Six push-buttons that release a robot's brakes sit in a row 85 mm long on an upright steel lid, under a flat rubber skin. Anyone who leans on the lid could press one and let a joint fall. A guard is wanted along each side of the row, leaving room for a finger. Measured from the row's middle line, the skin ends at 17 mm, M3 screw heads 5.5 mm across stand at 22 mm, and a cover begins at 76 mm on one side. Two M4 threads for each guard lie at 43 mm, 80 apart and centred on the row. It should take a knock of 300 N at its edge. With two per robot, that is 800 a year.

The guard is a fin with a foot, bent once from 3 mm mild steel and painted. The same piece, turned round, serves both sides of the row.

The fin's inner face stands 26 mm from the middle line, 1.25 mm clear of the M3 heads. Two fins leave 52 mm between them, enough for a finger but not for a shoulder. They are 35 mm high and 110 long, so they reach past the end buttons. A knock of 300 N at the edge bends the root with about 300 × 32 / (110 × 3² / 6) = 58 MPa. The foot points away from the buttons, 24 mm wide, with its two 4.5 mm holes where a key reaches them freely. The outer corners are rounded to 12 mm for people who brush past.

The part in CadQuery (millimetres):

```python
"""Button guard, drawn foot uppermost: the lid's face is at z = 0 and the fin stands out from it toward -z. The row runs along x, with its middle line at y = -26."""

import cadquery as cq

CLEARANCE = {3: 3.4, 4: 4.5, 5: 5.5, 6: 6.6, 8: 9, 10: 11, 12: 13.5, 16: 17.5, 20: 22, 24: 26}

SHEET = 3
BUTTON_GUARD, GUARD_GAP = (110, 35, 24), 26  # length, height and foot of the two fins beside the brake buttons
BOLT_SIZE = 4
BOLT_SPOTS = [(side * 40, 43 - GUARD_GAP) for side in (-1, 1)]

length, height, foot = BUTTON_GUARD
bend = 2 * SHEET

# Sheet with one square bend along x: a face in XZ that hangs below z = 0, and a flange under z = 0 toward +y.
guard = (
    cq.Workplane("YZ")
    .moveTo(0, -height)
    .lineTo(0, -bend)
    .radiusArc((bend, 0), bend)
    .lineTo(foot, 0)
    .lineTo(foot, -SHEET)
    .lineTo(bend, -SHEET)
    .radiusArc((SHEET, -bend), -SHEET)
    .lineTo(SHEET, -height)
    .close()
    .extrude(length / 2, both=True)
    .faces("<Z")
    .edges("|Y")
    .fillet(12)
)

holes = cq.Workplane("XY").pushPoints(BOLT_SPOTS).circle(CLEARANCE[BOLT_SIZE] / 2).extrude(-SHEET)

result = guard.cut(holes)
```
